Cover the autopilot on top of the drone's body, 60 a year. Datum: the centre of the body's flat top; distances run forward.

An opening 104 mm wide reaches from 19 mm behind the datum to 295 mm ahead, with a rim 4 mm wide and 4 mm high round it. Ahead of it the top has a notch, also 104 mm wide but without a rim, from 330 mm ahead to the front edge. The radar window's frame stands across the notch's mouth, 350 to 354 mm ahead; it is 112 mm wide and rises 3 mm above the top. The autopilot, 88 mm wide and 64 mm long, stands 31 mm ahead and rises 30 mm above the top. M4 threads wait 124 mm to each side at 180 mm ahead, and 126 mm to each side at 66 mm ahead.

The pilot's camera looks forward from inside. Its flange faces front at 337 mm ahead, its axis is 25.9 mm up, its 26 mm barrel reaches 13 mm beyond the flange, and its two screws are 44 mm apart.

The autopilot holds a compass and a satellite receiver, so don't disturb them. Sun, rain and spray; battery guards begin 195 mm to each side.

Metal could disturb the compass and the receiver, so this is a plastic hood. ASA stands years of sun. At 60 a year I print it and pay for no tool.

It is a shell with 2 mm walls, open below, running from 349 mm ahead to 36 mm behind. That covers the opening and its rim on all sides, so rain has to climb 4 mm to get in there. The notch has no rim, and the nose wall ends over it, 1 mm behind the window's frame: what runs down a plain wall there drips into the body. So the nose wall has an eave over the frame, 120 mm wide and 2 mm thick. Its underside is 5 mm above the foot, 2 mm clear of the frame, and it reaches 8 mm forward, 3 mm past the frame. The foot is set on a bead of neutral silicone, as water that creeps under it meets no rim at the notch. Across the notch the foot has nothing under it, so there the bead fills the 1 mm between the nose wall and the frame. From 49 mm to each side, the frame's rounded corners and then the body's rounded front edge lie up to 3 mm below the foot, and the bead fills that gap too. It is cut when the hood comes off, and laid anew. The sides narrow to a neck and step out again under a wider cap, which rises to 116 mm at its highest. Four tabs, 5 mm thick, reach out at the foot to the M4 threads.

The nose wall has a 26.6 mm hole for the camera. Behind it two bosses, 10 mm long, take the flange and its screws. With the wall that makes 12 mm, so the barrel stands 1 mm proud and its view is free. The eave's edge lies 7 mm ahead of the barrel and 19 mm below its axis, about 70° down.

It is printed standing on its rear wall, in wide beads and 0.3 mm layers; the nose wall is laid on supports.

The part in CadQuery (millimetres):

```python
"""Canopy. Radio-transparent housing over the autopilot; its foot lies on XY, and x runs aft."""

import math
import cadquery as cq

ARM_Z = 770                         # arm axis above the floor
CLEAR = {3: 3.4, 4: 4.5, 5: 5.5, 6: 6.6, 8: 9}
BOTH = (1, -1)
BAY_H = 76.2                        # between the plates
DECK_Z = ARM_Z + BAY_H / 2
SHELL_WALL = 2
POST_H = 14                         # clinch standoffs under the shell
SHELL_TOP = DECK_Z + POST_H + SHELL_WALL
CANOPY_ROWS = ((-349, 61, 61, 42, 72, 52, 74), (-290, 82, 80, 32, 92, 54, 93), (-230, 101, 97, 36, 109, 64, 107), (-150, 115, 107, 50, 119, 80, 116),
               (-60, 115, 107, 50, 119, 80, 116), (36, 100, 94, 40, 104, 62, 94))
CANOPY_WALL, CANOPY_TABS = 2, ((124, -180), (126, -66))
PILOT_Z, PILOT_D, PILOT_SCREW_X = 850, 26, 22


def outline(points, x):
    """A closed outline; a third number rounds that corner."""
    face = cq.Face.makeFromWires(cq.Wire.makePolygon([cq.Vector(x, p[0], p[1]) for p in points], close=True))
    for p in points:
        if len(p) > 2:
            corner = cq.Vector(x, p[0], p[1])
            nearest = min(face.Vertices(), key=lambda v: (v.Center() - corner).Length)
            face = face.fillet2D(p[2], [nearest])
    return face.outerWire()


def symmetric(points):
    """Points on the right, followed by their mirror images on the left."""
    return [*points, *[(-p[0], *p[1:]) for p in reversed(points)]]


def evenly(rows, count=34):
    """Rows at even steps, on curves through the given ones that never overshoot them."""
    steps = [math.hypot(b[0] - a[0], max(abs(b[1] - a[1]), abs(b[2] - a[2]))) for a, b in zip(rows, rows[1:])]
    rates = [[(v - u) / h for u, v in zip(a, b)] for a, b, h in zip(rows, rows[1:], steps)]
    slopes = [rates[0], *([2 * p * q / (p + q) if p * q > 0 else 0 for p, q in zip(a, b)] for a, b in zip(rates, rates[1:])), rates[-1]]
    for i in range(count):
        s, k = i * sum(steps) / (count - 1), 0
        while k < len(steps) - 1 and s > steps[k]:
            s, k = s - steps[k], k + 1
        t, h = s / steps[k], steps[k]
        yield [(1 + 2 * t) * (1 - t) ** 2 * a + t * (1 - t) ** 2 * h * p + t * t * (3 - 2 * t) * b + t * t * (t - 1) * h * q
               for a, b, p, q in zip(rows[k], rows[k + 1], slopes[k], slopes[k + 1])]


CANOPY_POINTS = [(s * x, y) for x, y in CANOPY_TABS for s in BOTH]


def canopy_section(x, foot, neck, neck_z, cap, cap_z, top, inset):
    low = -1 if inset else 0
    side = [(foot - inset, low), (neck - inset, neck_z + inset / 3, 5 + inset), (cap - inset, cap_z + inset / 3, 7 - inset), (cap - inset, top - inset, 9 - inset)]
    return outline(symmetric(side), x)


def canopy_body(inset=0.0):
    rows = [list(row) for row in CANOPY_ROWS]
    rows[0][0] += inset
    rows[-1][0] -= inset
    return cq.Workplane(obj=cq.Solid.makeLoft([canopy_section(*row, inset) for row in evenly(rows, 9)]))


CANOPY_TAB_T, PILOT_BOSS = 5, 10
EAVE = (8, 2, 5)                    # over the radar window's frame: reach, thickness, height of its underside

nose, foot, _, neck_z, cap, _, top = CANOPY_ROWS[0]
lens = PILOT_Z - SHELL_TOP

tabs = (
    cq.Workplane("XY")
    .pushPoints([(y, x - math.copysign(10, x)) for x, y in CANOPY_POINTS])
    .slot2D(36, 16, 90)
    .pushPoints([(y, x) for x, y in CANOPY_POINTS])
    .circle(CLEAR[4] / 2)
    .extrude(CANOPY_TAB_T)
)

# the cap's brow
brow = (
    cq.Workplane("ZY", origin=(nose, 0, (neck_z + 5 + top - 1) / 2))
    .placeSketch(cq.Sketch().rect(top - neck_z - 6, 2 * cap - 3).vertices().fillet(6))
    .extrude(4, taper=15)
)

# the eave; the foot under it is set on silicone
eave = (
    cq.Workplane("XY")
    .box(EAVE[0], 2 * foot - 2, EAVE[1])
    .translate((nose - EAVE[0] / 2, 0, EAVE[2] + EAVE[1] / 2))
)

bosses = (
    cq.Workplane("YZ", origin=(nose + CANOPY_WALL, 0, lens))
    .pushPoints([(s * PILOT_SCREW_X, 0) for s in BOTH])
    .circle(4)
    .circle(1.2)
    .extrude(PILOT_BOSS)
)

window = cq.Workplane("YZ", origin=(nose, 0, lens)).circle(PILOT_D / 2 + 0.3).extrude(5)

canopy = (
    canopy_body()
    .union(tabs)
    .cut(canopy_body(CANOPY_WALL))
    .union(brow)
    .union(eave)
    .union(bosses)
    .cut(window)
)

result = canopy
```
